Four of these sit in a row on a servo motor's shaft and carry its magnets. Each is 30 mm long.

About the shaft's axis: the seat is ground to 28.04 mm and has no key. Each core carries six magnet tiles, 3 mm thick, with an inner radius of 25.93 mm, on a glue film of 0.03 mm. The tiles stand 60° apart, with gaps of 1.7 mm between their edges. They put 0.65 T into the air gap, and the core closes the magnetic path between neighbouring poles; the field in it is nearly steady. Peak torque is 24 N m for the row, so 6 N m for each core, at up to 2,000 rpm. In assembly each core is turned 5° from the last, and the jig needs something to take hold of.

Volume: 24,000 a year.

With a steady field the core needn't be laminated, so I press and sinter it in one piece. Ribs and holes then come free with the tool, and only the bore is machined.

The bore is 28 mm, a press fit of 0.04 mm, with 0.5 mm chamfers to start it. Even at a modest 20 MPa the seat holds 20 × π × 28 × 30 × 0.12 × 14, or 89 N m, against 6 N m.

The outside is 51.8 mm. Six ribs, 1.6 mm wide and 1.2 mm high, fill the gaps between the tiles. They place the magnets and take their torque if the glue lets go.

Six 4.5 mm holes at 20 mm radius take the jig's pins. They lie under the middles of the poles, where the flux parts to both sides and little runs round the core, so they cost almost nothing magnetically.

The model, in CadQuery:

```python
"""Rotor core."""

import cadquery as cq

LEAD_IN = 0.5
SHEET_T = 0.5
SHEETS = 240
STACK_L = SHEETS * SHEET_T
POLES = 6
CORE_SEAT_D = 28
CORE_D = 51.8
CORES = 4
CORE_RIB = (1.6, 1.2)
CORE_HOLE_R, CORE_HOLE_D = 20, 4.5
CORE_L = STACK_L / CORES


def rotor_core_blank(bore):
    ribs = (  # the ribs place the magnets and take their torque
        cq.Workplane("XY")
        .polarArray(CORE_D / 2, 180 / POLES, 360, POLES)
        .rect(2 * CORE_RIB[1], CORE_RIB[0])
        .extrude(CORE_L)
        .edges("|Z")
        .fillet(0.4)
    )
    return (
        cq.Workplane("XY")
        .circle(CORE_D / 2)
        .extrude(CORE_L)
        .union(ribs)
        .cut(cq.Workplane("XY").circle(bore / 2).extrude(CORE_L))
        .cut(  # under the poles' middles, for the pins of the jig that sets the skew
            cq.Workplane("XY")
            .polarArray(CORE_HOLE_R, 0, 360, POLES)
            .circle(CORE_HOLE_D / 2)
            .extrude(CORE_L)
        )
    )


core = (
    rotor_core_blank(CORE_SEAT_D)
    .edges("%CIRCLE")
    .filter(lambda e: abs(e.radius() - CORE_SEAT_D / 2) < 0.01)
    .chamfer(LEAD_IN)
)

result = core
```
